Magnets in a 600 V DC breaker throw the arc, up to 10 kA, against one side wall or the other, and this part must keep it off the magnet and plastic there. With X from the breaker's mid-length and Y up from its back, the arc starts between a contact tip at X -7, Y 27 to 31, and an arm that opens to about X -21, and runs to splitter plates whose wide bodies begin at X 13.5. The space is 1.3 mm deep, between the magnet's seat and the conductors; posts of 3 mm at X -3.65, Y 26.6 and 4.8 mm at X -18.1, Y 20.55 pass through it, a 5.3 mm boss stands at X -17, Y 11.4, a rib begins at X 3, Y 30.8, and a lower rib, from X -3 to 1.5, ends at Y 9.5. One design serves both walls, at 1.2 million a year.

The arc runs along this surface, so a plastic would melt or char into a conducting track. Steatite does neither, and it can be pressed and fired to shape cheaply. That suits a plain prism, with one thickness and holes straight through, which also fits either wall without a mirrored version.

- **Thickness:** 1.2 mm in a space of 1.3 mm.
- **Length:** from X -21.5, just behind the open arm, to X 13.1, which leaves 0.4 mm before the splitters' bodies.
- **Upper edge:** at Y 32.4 beside the contacts, 1.4 mm above the tip. At X 2.5 it steps down to Y 30.5 to pass under the rib.
- **Lower corner:** cut away on a slant, because a full rectangle would run into the boss.
- **Lower edge:** at Y 9.8, which leaves the lower rib the same 0.3 mm as the upper one. An edge at Y 9.5 would leave practically nothing. Firing to 1% can make the 17 mm from the upper post to this edge 0.17 mm too long, and the hole gives way by only 0.1 mm, so some shields would jam.
- **Holes:** 3.2 and 5 mm, 0.1 mm clear all round the posts, which locate the shield with no other fixing.

The outer corners are rounded by 1 mm, since sharp ceramic corners chip.

The model, in CadQuery:

```python
"""Arc shield."""

import cadquery as cq

POSTS = [((-3.65, 26.6), 1.5), ((-18.1, 20.55), 2.4)]  # centres and radii of the posts that carry the shield
SHIELD = [(13.1, 9.8, 1), (13.1, 30.5, 1), (2.5, 30.5, 0.6), (2.5, 32.4, 1), (-21.5, 32.4, 1), (-21.5, 16.5, 1), (-15, 16.5, 1), (-9, 9.8, 1)]
SHIELD_T = 1.2


shield = cq.Workplane("XY").polyline([corner[:2] for corner in SHIELD]).close().extrude(SHIELD_T)
for x, y, radius in SHIELD:
    shield = shield.edges(cq.selectors.NearestToPointSelector((x, y, SHIELD_T / 2))).fillet(radius)

for centre, radius in POSTS:
    shield = shield.cut(cq.Workplane("XY").moveTo(*centre).circle(radius + 0.1).extrude(SHIELD_T))

result = shield
```
